- Keeps stretch film, splinters and broken boards out of the places where a pallet inverter's rim runs onto its support rollers. People are kept away by a separate fence, so nobody leans on it.
- Datum: the floor, and the middle between the two rollers.
- The rim meets the rollers 842 mm either side of the middle. Rollers and their holders reach up to about 500 mm.
- Mounting: two steel pads, 120 x 70 x 25 mm, on the base frame. They are centred 800 mm either side of the middle and 50 mm above the floor. Their faces form one vertical plane, and each has an M16 thread through its middle.
- Fixed screw heads reach to within 18 mm behind that plane.
- A floor lug, 20 mm high, crosses under the middle; its screws stand from 6 mm outside the plane.
- At one end a beam of the base frame, 100 mm high, crosses the plane from 1,002 mm off the middle outward.
- Moving parts pass overhead from 630 mm upward.
- It comes off whenever the rollers are inspected. 12 a year.

One sheet hung on the two low pads is enough, since it only stops debris. It is 3 mm S355, laser cut with one fold, then painted.

At 1,980 mm long it reaches 148 mm past each point where rim and roller meet, and one end stands 12 mm from the frame's crossing beam. At 2,000 mm that gap would be only 2 mm, and a welded frame can be further out than that. The guard stands from 25 to 513 mm above the floor: the gap below clears the floor lug and lets dirt be swept out, and the top covers the roller holders yet stays more than 100 mm under the moving parts.

A tall sheet held only near its foot is springy at the top. The upper edge is therefore folded outward by 30 mm, away from the screw heads. The lip stiffens the long edge, but its cut edge and corners face whoever reaches over. Left sharp and square, they could cut a hand, so the lip's corners have a radius of 10 mm, and all cut edges are rounded by 0.5 mm before painting. The model below shows the round corners; the edges' rounding is only a note in it.

Two 17.5 mm holes take M16 bolts into the pads, so one spanner frees the guard. It weighs 24 kg and is lifted from below knee height, so two people take it off.

CAD program (CadQuery, mm):

```python
"""Side guard, drawn lying down: x runs along it from the middle, y points up from 510 mm above the floor, and z outward from the pads' faces."""

import cadquery as cq

SIDES = (-1, 1)
FOLD_R = 5
CLEAR = {4: 4.5, 6: 6.6, 8: 9, 10: 11, 12: 13.5, 16: 17.5, 20: 22, 24: 26}  # ISO 273 clearance holes
BASE_BEAM = (200, 100, 6)
BASE_TOP = BASE_BEAM[1]
GUARD, GUARD_TOP, GUARD_BOLT_DY = (1980, 485, 30, 3), 510, 800  # its end stands 12 from the frame's crossing beam
LIP_CORNER = 10


def folded(length, reach, height, t):
    """Sheet along x with one fold: it lies on z = 0 toward -y, and its upright's face is y = 0."""
    return (
        cq.Workplane("YZ")
        .moveTo(-reach, 0)
        .lineTo(-FOLD_R, 0)
        .tangentArcPoint((t, t + FOLD_R), relative=False)
        .lineTo(t, height)
        .lineTo(0, height)
        .lineTo(0, t + FOLD_R)
        .tangentArcPoint((-FOLD_R, t), relative=False)
        .lineTo(-reach, t)
        .close()
        .extrude(length / 2, both=True)
    )


GUARD_HOLES = [(s * GUARD_BOLT_DY, BASE_TOP / 2 - GUARD_TOP) for s in SIDES]

guard = folded(*GUARD)
guard = guard.edges("|Y").edges(">Z").fillet(LIP_CORNER)  # all cut edges are also rounded by 0.5 before painting, not drawn
holes = (
    cq.Workplane("XY")
    .pushPoints(GUARD_HOLES)
    .circle(CLEAR[16] / 2)
    .extrude(GUARD[2], both=True)
)
guard = guard.cut(holes)

result = guard
```
